- Covers the belt on the right side of a welding robot's forearm. Datum: the wrist axis on the forearm's joint face; x forward, z up, y outward.
- The joint face's edge runs round the axis at radius 62, back along a crown of radius 600 (centre −258, −477), round two rear corners of radius 24 (centres −349, 94 and −349, 34), and forward along a hollow of radius 400 (centre −248, −392).
- A gasket, 0.8 mm when squeezed, lies on that face.
- Inside: two 33 mm pulleys at (0, 0) and (−224, 77) with a belt between; shafts reach y = 15.
- Hot spatter, splashes (IP54) and knocks against fixtures.
- Taken off for each belt change. 300 a year.

Spatter and knocks rule out a thin plastic shell, and the curved outline with a deep rim doesn't suit bent sheet. I sand cast the cover in A356, rim up, so it matches the forearm and needs no press tool.

The crown stands 21 mm from the forearm's face and is 4 mm thick, which leaves 2 mm over the shaft ends. The sides are about 5 mm thick and lean 4°, so the pattern draws easily. A 13 mm radius round the crown lets the arm slide off a fixture.

Apart from the screw holes, only the joint needs machining: 2 mm is milled off the rim to make it flat for the gasket. Nine M4 screws run 7 mm inside the edge, at most about 160 mm apart. Each passes through a cast column, so tightening it doesn't bend the crown, and its head sits 12 mm below the crown, out of the way of spatter and knocks. The 13 mm radius cuts into the outer side of each hole, but the top of the head is still about 2 mm deep there.

CAD program (build123d, mm):

```python
"""Right cover. The brief's datum lies at (633, -84, 0) here, and outward is -y."""

import math
from typing import NamedTuple
from build123d import *

FOREARM_L = 633  # the wrist axis, forward of the origin
DRAFT = 1.2
GASKET_T = 0.8
PITCH = {3: 0.5, 4: 0.7, 5: 0.8, 6: 1, 8: 1.25, 10: 1.5, 12: 1.75, 16: 2}
TAP_DRILL = {3: 2.5, 4: 3.3, 5: 4.2, 6: 5, 8: 6.8, 10: 8.5, 12: 10.2, 16: 14}
CLEARANCE = {3: 3.4, 4: 4.5, 5: 5.5, 6: 6.6, 8: 9, 10: 11, 12: 13.5, 16: 18}
COUNTERBORE = {3: 6, 4: 8, 5: 10, 6: 11, 8: 15, 10: 18, 12: 20}
WAYS = {"+X": Vector(1, 0, 0), "-X": Vector(-1, 0, 0), "+Y": Vector(0, 1, 0), "-Y": Vector(0, -1, 0), "+Z": Vector(0, 0, 1), "-Z": Vector(0, 0, -1)}
MIDDLE = [(0, 0)]


def point(axis, level, spot=(0, 0)):
    """A spot is (y, z) across X, (x, z) across Y and (x, y) across Z."""
    u, v = spot
    return Vector(*{"X": (level, u, v), "Y": (u, level, v), "Z": (u, v, level)}[axis[-1]])


def across(axis, level=0):
    """The sketch plane on which spots have those coordinates."""
    return {"X": Plane.YZ.offset(level), "Y": Plane.XZ.offset(-level), "Z": Plane.XY.offset(level)}[axis[-1]]


def seat(way, level, spot=(0, 0), turn=0):
    """The place of a round piece whose own z points that way."""
    return Plane(point(way, level, spot), x_dir=(0, 1, 0) if way[1] == "X" else (1, 0, 0), z_dir=WAYS[way]).location * Rot(0, 0, turn)


def wrap(circles, inset=0):
    """A face inside a line that runs anticlockwise round circles (u, v, r); r is negative in a hollow."""
    circles = [(Vector(u, v), r - inset) for u, v, r in circles]
    runs = []
    for (a, ra), (b, rb) in zip(circles, circles[1:] + circles[:1]):
        along, lean = (b - a).normalized(), (ra - rb) / (b - a).length
        out = along * lean + Vector(along.Y, -along.X) * math.sqrt(1 - lean**2)
        runs.append((a + out * ra, b + out * rb))
    edges = []
    for (start, end), (onward, _) in zip(runs, runs[1:] + runs[:1]):
        edges.append(Edge.make_line(start, end))
        if (onward - end).length > 1e-6:
            edges.append(Edge.make_tangent_arc(end, end - start, onward))
    return Face(Wire(edges))


def rounded(corners):
    """A face inside a polygon; a corner (u, v, r) is rounded, or chamfered if r is negative."""
    spots = [Vector(*c[:2]) for c in corners]
    if sum(a.cross(b).Z for a, b in zip(spots, spots[1:] + spots[:1])) < 0:
        return rounded(corners[::-1])
    circles = []
    for k, corner in enumerate(corners):
        r = corner[2] if len(corner) > 2 else 0
        back, on = (spots[k - 1] - spots[k]).normalized(), (spots[(k + 1) % len(spots)] - spots[k]).normalized()
        if r < 0:
            circles += [(*tuple(spots[k] - way * r)[:2], 0) for way in (back, on)]
        else:
            centre = spots[k] + (back + on) * (r / abs(on.cross(back).Z) if r else 0)
            circles.append((centre.X, centre.Y, math.copysign(r, on.cross(back).Z)))
    return wrap(circles)


def oblong(u0, u1, v0, v1, r=0):
    return rounded([(u0, v0, r), (u1, v0, r), (u1, v1, r), (u0, v1, r)])


def disc(d, spot=(0, 0)):
    return Face(Wire.make_circle(d / 2, Plane((*spot, 0))))


def prism(face, axis, lo, hi):
    return Solid.extrude(across(axis, lo) * face, point(axis, hi - lo))


def tapered(face, axis, start, end, angle=DRAFT):
    """A prism that narrows from start to end."""
    plane, solid = across(axis, start), Solid.extrude_taper(face, (0, 0, abs(end - start)), angle)
    return plane * (solid if plane.z_dir.dot(point(axis, end - start)) > 0 else solid.mirror(Plane.XY))


def turned(profile, axis="Z", spot=(0, 0)):
    """A body of revolution from corners (radius, level) or (radius, level, fillet)."""
    return seat("+" + axis, 0, spot) * Solid.revolve(Plane.XZ * rounded(profile), 360, Axis.Z)


def softened(solid, radius, keep):
    """The solid with a fillet on those edges whose middle passes the test."""
    return solid.fillet(radius, [e for e in solid.edges() if keep(e @ 0.5)])


class Cut(NamedTuple):
    """Round features that enter from one side: drill, tap, ream, sink (flat bottom) or bore."""

    kind: str
    way: Vector  # out of the metal
    mouths: list
    d: float
    depth: float
    lead: float = 0  # chamfer at the mouth
    through: bool = False
    fine: float = 0  # the pitch of a fine thread

    def pitch(self):
        return self.fine or PITCH[self.d]

    def core(self):
        """The drill that goes before a tap or reamer."""
        if self.kind == "ream":
            return self.d - (0.5 if self.d > 13 else 0.2)
        return self.d - self.fine if self.fine else TAP_DRILL[self.d]

    def drilled(self):
        return self.depth + (0 if self.through or self.kind not in ("tap", "ream") else 3 * self.pitch() if self.kind == "tap" else 2)

    def solids(self):
        r, lead = self.d / 2, self.lead
        profile = [(0, 0), (r + lead, 0), (r, -lead)] if lead else [(0, 0), (r, 0)]
        profile.append((r, -self.depth))
        if self.drilled() > self.depth:
            profile += [(self.core() / 2, -self.depth), (self.core() / 2, -self.drilled())]
        tool = turned([*profile, (0, -self.drilled())])
        return [Plane(mouth, z_dir=self.way).location * tool for mouth in self.mouths]

    def within(self, place):
        """The same features in the coordinates of a piece that stands at that place."""
        back = place.inverse()
        move = lambda p: (back * Pos(p)).position
        return self._replace(way=move(self.way) - move(Vector()), mouths=[move(p) for p in self.mouths])

    def from_behind(self):
        return self._replace(way=-self.way, mouths=[p - self.way * self.depth for p in self.mouths])


class Land(NamedTuple):
    """A milled flat: all that stands over the outline, up to the height, is cut away."""

    way: str
    level: float
    outline: Face
    height: float = 8

    def solids(self):
        return [prism(self.outline, self.way, self.level, self.level + self.height * (1 if self.way[0] == "+" else -1))]


def cut(kind, way, mouth, floor, d, spots=MIDDLE, **more):
    return Cut(kind, WAYS[way], [point(way, mouth, s) for s in spots], d, abs(mouth - floor), **more)


def machine(cuts):
    """Takes the features out of the piece that is being built."""
    add([solid for feature in cuts for solid in feature.solids()], mode=Mode.SUBTRACT)


class Screws(NamedTuple):
    """Cap screws whose heads lie that way from the tapped face, which is at the level."""

    size: int
    length: int
    way: str
    level: float
    spots: list
    grip: float
    sunk: float = 0
    washer: tuple = ()  # bore, outside, thickness; it is part of the grip

    def above(self, height):
        return self.level + height * (1 if self.way[0] == "+" else -1)

    def clear(self):
        top = self.above(self.grip + self.sunk)
        hole = cut("drill", self.way, top, self.level, CLEARANCE[self.size], self.spots, through=True)
        kind, wide, floor = ("bore", self.washer[1] + 1, self.grip - self.washer[2]) if self.washer else ("sink", COUNTERBORE[self.size], self.grip)
        return [hole, cut(kind, self.way, top, self.above(floor), wide, self.spots)] if self.sunk else [hole]

    def tapped(self, through=0):
        depth = through or math.ceil(self.length - self.grip + 1.5 * PITCH[self.size])
        return [cut("tap", self.way, self.level, self.above(-depth), self.size, self.spots, through=bool(through))]

    def places(self, height=None):
        return [seat(self.way, self.above(self.grip if height is None else height), s) for s in self.spots]


CHEEK = [(284, 34, 24), (385, -392, -400), (FOREARM_L, 0, 62), (375, -477, 600), (284, 94, 24)]
RIM_Y = 84
COVER_Y = 105
COVER_WALL = 4


def along_rim(circles, inset, near):
    """The spots on the line that runs so far inside an outline, next to the given ones."""
    line = wrap(circles, inset).outer_wire()
    return [tuple(round(v, 1) for v in line.distance_to_with_closest_points(Vector(*spot))[1])[:2] for spot in near]


COVER_SPOTS = along_rim(CHEEK, 7, [(272, 106), (368, 120), (494, 106), (587, 78), (690, -20), (620, -56), (543, -22), (388, 10), (272, 22)])
COVER_GRIP = 9
RIGHT_COVER_SCREWS, LEFT_COVER_SCREWS = [Screws(4, 16, way, side * RIM_Y, COVER_SPOTS, COVER_GRIP, COVER_Y - RIM_Y - COVER_GRIP) for way, side in (("-Y", -1), ("+Y", 1))]


def casting(outside, rooms):
    """Starts the piece that is being built as it comes from the foundry."""
    add(outside)
    for room in rooms:
        add(room, mode=Mode.SUBTRACT)


def whole(way, level, height=12):
    """A face that is milled right across."""
    return Land(way, level, oblong(-900, 900, -900, 900), height)


COVER_RIM = RIM_Y + GASKET_T - 2  # as cast


def cover_outside(side):
    """A forearm cover, on the right (-1) or on the left (1)."""
    crown = side * COVER_Y
    return softened(tapered(wrap(CHEEK), "Y", side * COVER_RIM, crown, 4), 13, lambda p: abs(p.Y - crown) < 0.1)


def cover_rooms(side):
    rim, inside = side * (COVER_RIM - 1), side * (COVER_Y - COVER_WALL)
    room = softened(tapered(wrap(CHEEK, COVER_WALL + 1), "Y", rim, inside, 4), 9, lambda p: abs(p.Y - inside) < 0.1)
    return [room.cut(*(tapered(disc(13, spot), "Y", side * COVER_Y, rim - side) for spot in COVER_SPOTS))]


COVER_CUTS = {-1: [whole("+Y", -RIM_Y - GASKET_T), *RIGHT_COVER_SCREWS.clear()], 1: [whole("-Y", RIM_Y + GASKET_T), *LEFT_COVER_SCREWS.clear()]}

with BuildPart() as cover:
    casting(cover_outside(-1), cover_rooms(-1))
    machine(COVER_CUTS[-1])

result = cover.part
```
